Closing the open end of a robot's battery box, this part also carries its outlet and its fuse. The box is 71 mm square with 10 mm corners; measured from its rim, the pack inside, 57 mm square, ends 13 mm down, and foam pads squeezed to 2 mm go between the pack and this part. The rim has M3 threads on a 58 mm square and four pockets in the middle of its sides, 38 mm wide and 65 mm across. An XT60 socket, body 15.8 × 8.3 mm, sits 14 mm above the centre and a fuse holder, 16 × 8 mm, 5 mm below it; each has a flange with two M3 screws 25 mm apart that reach 5 mm in. A hand may pull the plug with 50 N, and 10 lids are needed a year.

The lid combines openings, pillars and screw seats, and only ten are made a year. Printing it in PA12 powder gives all of this in one piece without a mould.

Its body is 14 mm thick. The end wall is 8 mm, because the threaded inserts for socket and fuse need holes 7 mm deep. A 50 N pull on the plug puts 25 N on each of two inserts.

Behind the wall a 6 mm recess gives the leads room. Four pillars, 8 mm in diameter on a 40 mm square, reach down to 2 mm from the pack and press the foam pads on it, so that it cannot rattle.

Four tongues, 2 mm thick and 4 mm long, enter the box's pockets with 0.25 mm of play and centre the lid before the screws go in. The screws sit in deep counterbores on 3 mm of material, so short ones do. The outer edges are rounded.

The part in build123d (millimetres):

```python
"""Battery lid. The origin is in the middle of the closed box: z points out through the lid, y points down, and the box's rim lies at z = 36."""

from build123d import *

M3_HOLE = 3.4
INSERT_D = 4
INSERT_HOLE_L = 7.5
BATTERY_W, BATTERY_R = 71, 10
BATTERY_L = 100
BATTERY_WALL = 3
LID_JOINT = 36
PRINT_PLAY = 0.25
PACK_W, PACK_L, PACK_R, PACK_PLAY = 57, 70, 9.5, 0.5  # nine 18650 cells and their protection in one sleeve
PACK_FRONT = BATTERY_WALL - BATTERY_L / 2
PACK_REAR = PACK_FRONT + PACK_L
POCKET_W = PACK_W - 2 * PACK_R
LID_SCREWS = [(s * 29, e * 29) for s in (-1, 1) for e in (-1, 1)]
LID_SEAT, LID_END, TONGUE_T, TONGUE_L = 3, 8, 2, 4
PAD_D, PAD_T, PAD_PITCH = 6, 2, 40  # foam, 3 thick when free
OUTLET_Y, BLADE_FUSE_Y = -14, 5
FITTING_PITCH = 25
FITTING_SCREWS = [(s * FITTING_PITCH / 2, y) for y in (OUTLET_Y, BLADE_FUSE_Y) for s in (-1, 1)]
XT60 = (15.8, 8.3)
BLADE_FUSE = (16, 8)
UP = (Align.CENTER, Align.CENTER, Align.MIN)
DOWN = (Align.CENTER, Align.CENTER, Align.MAX)


def battery_section(inset):
    with BuildSketch() as section:
        RectangleRounded(BATTERY_W - 2 * inset, BATTERY_W - 2 * inset, BATTERY_R - inset)
    return section.sketch


def pack_outline(play=0):
    with BuildSketch() as outline:
        RectangleRounded(PACK_W + 2 * play, PACK_W + 2 * play, PACK_R + play)
    return outline.sketch


def xt_outline(size, inset=0):
    """An XT30 or XT60. Its minus end, at +x, is bevelled, so that it goes in one way only."""
    with BuildSketch() as outline:
        Rectangle(size[0] - 2 * inset, size[1] - 2 * inset)
        chamfer(outline.vertices().group_by(Axis.X)[-1], size[1] / 4)
    return outline.sketch


end = BATTERY_L / 2
with BuildPart() as lid:
    extrude(Plane.XY.offset(LID_JOINT) * battery_section(0), end - LID_JOINT)
    fillet(lid.edges().group_by(Axis.Z)[-1], BATTERY_R - 0.01)
    with Locations((0, 0, LID_JOINT)), PolarLocations(BATTERY_W / 2 - BATTERY_WALL - PRINT_PLAY - TONGUE_T / 2, 4):
        Box(TONGUE_T, POCKET_W - 2, TONGUE_L, align=DOWN)  # tongues that locate it in the case
    chamfer(lid.edges().group_by(Axis.Z)[0], 0.5)
    extrude(Plane.XY.offset(LID_JOINT) * pack_outline(PACK_PLAY), end - LID_END - LID_JOINT, mode=Mode.SUBTRACT)
    with Locations((0, 0, PACK_REAR + PAD_T)), GridLocations(PAD_PITCH, PAD_PITCH, 2, 2):
        Cylinder(PAD_D / 2 + 1, end - LID_END - PACK_REAR - PAD_T, align=UP)  # pillars that press the pads on the pack
    with Locations(*[(x, y, end) for x, y in LID_SCREWS]):
        CounterBoreHole(M3_HOLE / 2, 3.1, end - LID_JOINT - LID_SEAT, end - LID_JOINT)
    with BuildSketch(Plane.XY.offset(end)):
        with Locations((0, OUTLET_Y)):
            add(xt_outline(XT60, -PRINT_PLAY))
        with Locations((0, BLADE_FUSE_Y)):
            Rectangle(BLADE_FUSE[0] + 2 * PRINT_PLAY, BLADE_FUSE[1] + 2 * PRINT_PLAY)
    extrude(amount=-LID_END, mode=Mode.SUBTRACT)
    with Locations(*[(x, y, end) for x, y in FITTING_SCREWS]):
        Cylinder(INSERT_D / 2, INSERT_HOLE_L - 0.5, align=DOWN, mode=Mode.SUBTRACT)

result = lid.part
```
